The gear housing of a quick-change brush head, at the tip of a robot's arm, where weight costs most. x runs forward from the motor mount's face.

- Mount: 25 mm bore, free for 12 mm behind the face. Two M5 screws with 90 degree cone points come in from left and right, 6 mm behind the face. They must hold the head and pull it tight.
- Drive shaft on the axis, up to 13 mm across. Its bearing, 8 × 16 × 5, ends at x 76, against a mitre gear 21.4 mm across, fitted from the front. The gear's set screw is reached from below at x 80. A 22 mm press-in cover closes the front.
- Brush spindle across at x 96. Its bearing caps sit on side faces 34 mm apart, with 26 mm spigots and four M3 on a 25 mm square.
- 20 N at the spindle; dust outside, grease inside.

All bores must meet squarely at the gears, so I mill the housing from one 6061 block, 34 mm square and 126.5 mm long; 115 mm of it stay square.

A 24.96 mm spigot, 11.5 mm long, goes into the mount. Its two conical dimples lie 5.7 mm behind the face, 0.3 mm nearer to it than the screws. The cones therefore bear off centre and draw the face tight.

Along the axis runs a 14 mm bore for the shaft, then the 15.99 mm bearing seat, then a 22 mm mouth that lets the gear in and takes the cover. A 26 mm cross bore at x 96 takes the caps, with M3 threads 7 mm deep. A hole below, at x 80, reaches the set screw and serves for greasing. It is drilled 4.2 mm and tapped M5, and a 5 mm long set screw plugs it, to keep grease in and dust out.

The load is small: 20 N × 96 mm bends the spigot with about 1.4 MPa. So I hollow the block from below between x 4 and 66, down to 3 mm walls, which saves about 115 g. The pocket lays the shaft's bore open, so a cover must close it against the dust: 1 mm aluminium sheet, 68 × 33.5 mm, glued to the rim.

CAD program (FreeCAD, mm):

```python
"""Neck."""

import FreeCAD as App
import Part
from FreeCAD import Vector

PITCH = {2.5: 0.45, 3: 0.5, 4: 0.7, 5: 0.8, 6: 1.0}
BEARINGS = {"6000": (10, 26, 8, 15.1), "6800": (10, 19, 5, 12.9), "608": (8, 22, 7, 12.5), "688": (8, 16, 5, 10.6)}  # bore, outside, width, inner ring
SEAT = {name: size[1] - 0.01 for name, size in BEARINGS.items()}  # N7
LEAD_IN = 0.4
MOTOR_PILOT = 25
MOUNT_T = 14
LOCK_AT = 8
NECK_W, NECK_L, SPIGOT_L = 34, 115, 11.5
DIMPLE = (5.6, 2, 3.2)
LOCK_DRAW = 0.3
SPINDLE_X, NECK_BORE, NECK_MOUTH, CROSS_BORE = 96, 14, 22, 26
NECK_POCKET = (4, 66)
NECK_WALL = 3
NECK_POCKET_R = 6.5
GEAR_BACK = 20
GEAR_SCREW = 16
CAP_BOLT = 12.5
CAP_THREAD = 7
X, Y, Z = Vector(1, 0, 0), Vector(0, 1, 0), Vector(0, 0, 1)


def bore(shape, point, normal, d, depth, lead_in=0):
    """A hole from a point on a face, with the normal out of the face."""
    inward = normal * -1
    shape = shape.cut(Part.makeCylinder(d / 2, depth, point, inward))
    if lead_in:
        shape = shape.cut(Part.makeCone(d / 2 + lead_in, d / 2, lead_in, point, inward))
    return shape


def core_depth(d, depth):
    return depth + 2 * PITCH[d]


def tapped(shape, point, normal, d, depth):
    """A blind thread, with the tap drill running on below it."""
    shape = bore(shape, point, normal, d, depth)
    return bore(shape, point, normal, d - PITCH[d], core_depth(d, depth))


PINION_X = SPINDLE_X - GEAR_BACK
FRONT_SEAT = PINION_X - BEARINGS["688"][2]
PINION_SCREW = SPINDLE_X - GEAR_SCREW  # a key reaches the set screw through the hole that takes the grease
SPIGOT_D = MOTOR_PILOT - 0.04
DIMPLE_X = LOCK_AT - MOUNT_T + LOCK_DRAW
CAP_BOLTS = [(i * CAP_BOLT, j * CAP_BOLT) for i in (-1, 1) for j in (-1, 1)]

neck = Part.makeBox(NECK_L, NECK_W, NECK_W, Vector(0, -NECK_W / 2, -NECK_W / 2))
spigot = Part.makeCylinder(SPIGOT_D / 2, SPIGOT_L, Vector(0, 0, 0), X * -1)
spigot = spigot.makeChamfer(LEAD_IN, [e for e in spigot.Edges if e.CenterOfMass.x < -SPIGOT_L + 0.01])
neck = neck.fuse(spigot).removeSplitter()
neck = bore(neck, Vector(-SPIGOT_L, 0, 0), X * -1, NECK_BORE, SPIGOT_L + FRONT_SEAT, LEAD_IN)

pocket = Part.makeBox(
    NECK_POCKET[1] - NECK_POCKET[0],
    NECK_W - 2 * NECK_WALL,
    NECK_W - NECK_WALL,
    Vector(NECK_POCKET[0], -NECK_W / 2 + NECK_WALL, -NECK_W / 2),
)
upright = [e for e in pocket.Edges if e.BoundBox.ZLength > NECK_W / 2]
neck = neck.cut(pocket.makeFillet(NECK_POCKET_R, upright))

mouth = Vector(NECK_L, 0, 0)
neck = bore(neck, mouth, X, NECK_MOUTH, NECK_L - PINION_X, LEAD_IN)
neck = bore(neck, mouth, X, SEAT["688"], NECK_L - FRONT_SEAT)

for j in (-1, 1):
    side = Y * j
    neck = bore(neck, Vector(SPINDLE_X, j * NECK_W / 2, 0), side, CROSS_BORE, NECK_W / 2, LEAD_IN)
    for x, z in CAP_BOLTS:
        neck = tapped(neck, Vector(SPINDLE_X + x, j * NECK_W / 2, z), side, 3, CAP_THREAD)
    neck = bore(neck, Vector(DIMPLE_X, j * SPIGOT_D / 2, 0), side, DIMPLE[1], DIMPLE[2], (DIMPLE[0] - DIMPLE[1]) / 2)
neck = bore(neck, Vector(PINION_SCREW, 0, -NECK_W / 2), Z * -1, 5, NECK_W / 2)  # M5 thread, drawn at its outside diameter

result = neck.removeSplitter()
Part.show(result)
```
